Background: the top connector of a lifeline. This part is its fixed bow. Positions are from the connector's middle, with the gate's axis at x = 23.

- Gate: a 13 mm rod from y = -32 to 30, with 6.4 mm slots in both ends. It hinges on a 4 mm rivet at (23, -27) and swings inward 38.5°.
- Latch: a 3 mm pin across the gate at (22, 25.5), which must hold under load.
- Lock sleeve round the gate: 20 mm across, y = -22.3 to 28, bored 17.4 mm below y = -3, where it turns round the heel. It has a 6.4 mm slot below y = -15, which faces outward only when unlocked. It must not spring to "locked" before the gate is shut.
- A strut with a 3 mm round tip closes the gate. It rocks at (17.5, -26.5), leaning 13°.
- The bow links through an eye of 11 mm bar with a 26 mm hole, and takes anchor bars up to 15 mm.
- 22.2 kN lengthwise, about 9 kN of it through the gate. Outdoors.

At 22.2 kN this wants a tough forging: 42CrMo4 bar of 10 mm, bent to an oval of 110 x 56 mm, drop forged, hardened to 40 HRC, plated and baked. Both ends are flattened to 5.4 mm tangs with 7° of draft, which enter the gate's slots with 0.5 mm a side.

The nose has a 3.5 mm notch, open toward the inside, where the gate's pin enters. At its end a catch goes 0.8 mm down. Under load the bow stretches, the pin drops into the catch and can't slide out. The hook round it keeps 5.5 mm of metal behind the notch and 3.95 mm under the catch.

The heel has a 4.2 mm hinge hole and a round seat for the strut. A horn on it reaches up to y = -15.7. With the gate open, the horn stands in the sleeve's lower slot, so the sleeve can't turn until the gate has shut.

The model, in CadQuery:

```python
"""Carabiner body."""

import math
import cadquery as cq

FORGE_DRAFT = 7
BAR, OVAL_R, OVAL_Y, TANG_T, TANG_Y = 10, 23, 27, 5.4, 36
HINGE, HINGE_D, NOSE_PIN_Y, NOSE_PIN_D, NOSE_TIP, TANG_TOP = (OVAL_R, -27), 4, 25.5, 3, 19, -22.5
NOSE_PIN_X = -1  # from the gate's axis, so that the nose hook has a back of 5.5
PUSHER_X = -2.5
PUSHER_STEM = 3
PUSHER_L = 13.5
PUSHER_SEAT = (17.5, -26.5)
PUSHER_LEAN = math.degrees(math.asin((OVAL_R + PUSHER_X - PUSHER_SEAT[0]) / PUSHER_L))
HORN = (26, 30.5, -15.7)
NOSE_CATCH = 0.8


def around(radius, angle, about=(0, 0)):
    return about[0] + radius * math.cos(math.radians(angle)), about[1] + radius * math.sin(math.radians(angle))


def rounded(corners):
    """A polygon whose corners (x, y, radius) are rounded."""
    wire = cq.Wire.makePolygon([cq.Vector(*c[:2]) for c in corners], close=True)
    for x, y, radius in (c for c in corners if len(c) > 2):
        corner = min(wire.Vertices(), key=lambda v: math.dist((v.X, v.Y), (x, y)))
        wire = wire.fillet2D(radius, [corner])
    return wire


def drafted(near, end, draft):
    """A wire that stands at z = 0 and narrows toward z = end."""
    far = near.offset2D(-abs(end) * math.tan(math.radians(draft)), "intersection")[0]
    return cq.Solid.makeLoft([near, far.translate(cq.Vector(0, 0, end))], True)


def carabiner_blank():
    """The bar with its two flattened tangs. The heel's horn enters the sleeve's lower slot, and keeps it unlocked until the gate has shut."""
    inner, outer, (near, far, horn) = OVAL_R - 6, OVAL_R + 6, HORN
    nose = [(OVAL_R + NOSE_PIN_X - 0.5, NOSE_TIP, 1), (outer, NOSE_TIP, 1), (outer, 30, 15), (OVAL_R + 2.5, TANG_Y + 2), (inner - 1, TANG_Y - 1), (inner, 27.5, 3)]
    x, y = PUSHER_SEAT
    heel = [(x + 1.8, TANG_TOP, 1.5), (x + 0.5, y + 0.2, 0.5), (x - 1.3, y + 0.2, 0.6), (inner - 1, 1 - TANG_Y), (OVAL_R + 2.5, -TANG_Y - 2), (outer, -30, 15), (outer, TANG_TOP, 10),
            (far, horn, 1), (near, horn, 1), (near - 1, TANG_TOP, 1)]

    top, bottom = (0, OVAL_Y), (0, -OVAL_Y)
    start = around(OVAL_R, 15, top)
    path = (
        cq.Workplane("XY")
        .moveTo(*start)
        .threePointArc(around(OVAL_R, 97.5, top), (-OVAL_R, OVAL_Y))
        .lineTo(-OVAL_R, -OVAL_Y)
        .threePointArc(around(OVAL_R, 262.5, bottom), around(OVAL_R, 345, bottom))
    )
    section = cq.Plane(origin=(*start, 0), xDir=(0, 0, 1), normal=(*around(1, 105), 0))
    bar = cq.Workplane(section).circle(BAR / 2).sweep(path)

    flat = (
        cq.Workplane("YZ", origin=(5, 0, 0))
        .polyline([(-TANG_Y, TANG_T / 2), (TANG_Y, TANG_T / 2), (TANG_Y + 4, BAR / 2 + 1), (-TANG_Y - 4, BAR / 2 + 1)])
        .close()
        .extrude(OVAL_R + BAR)
    )
    tangs = [drafted(rounded(tang), side * TANG_T / 2, FORGE_DRAFT) for tang in (nose, heel) for side in (1, -1)]
    return bar.cut(flat).cut(flat.mirror("XY")).union(cq.Workplane("XY").newObject(tangs))


def notches():
    """Mouth, end and width of the nose pin's way in, of the catch that it drops into under load, and of the pusher's seat."""
    end, width = (OVAL_R + NOSE_PIN_X - 0.25, NOSE_PIN_Y), NOSE_PIN_D + 0.5
    return [(around(10, 184, end), end, width), (end, around(NOSE_CATCH, 270, end), width), (around(8, 90 - PUSHER_LEAN, PUSHER_SEAT), PUSHER_SEAT, PUSHER_STEM + 0.1)]


openings = cq.Sketch().push([HINGE]).circle(HINGE_D / 2 + 0.1).reset()
for mouth, end, width in notches():
    middle = ((mouth[0] + end[0]) / 2, (mouth[1] + end[1]) / 2)
    angle = math.degrees(math.atan2(end[1] - mouth[1], end[0] - mouth[0]))
    openings = openings.push([middle]).slot(math.dist(mouth, end), width, angle).reset()
openings = openings.clean()

cutter = cq.Workplane("XY", origin=(0, 0, -BAR)).placeSketch(openings).extrude(2 * BAR)

result = carabiner_blank().cut(cutter)
```
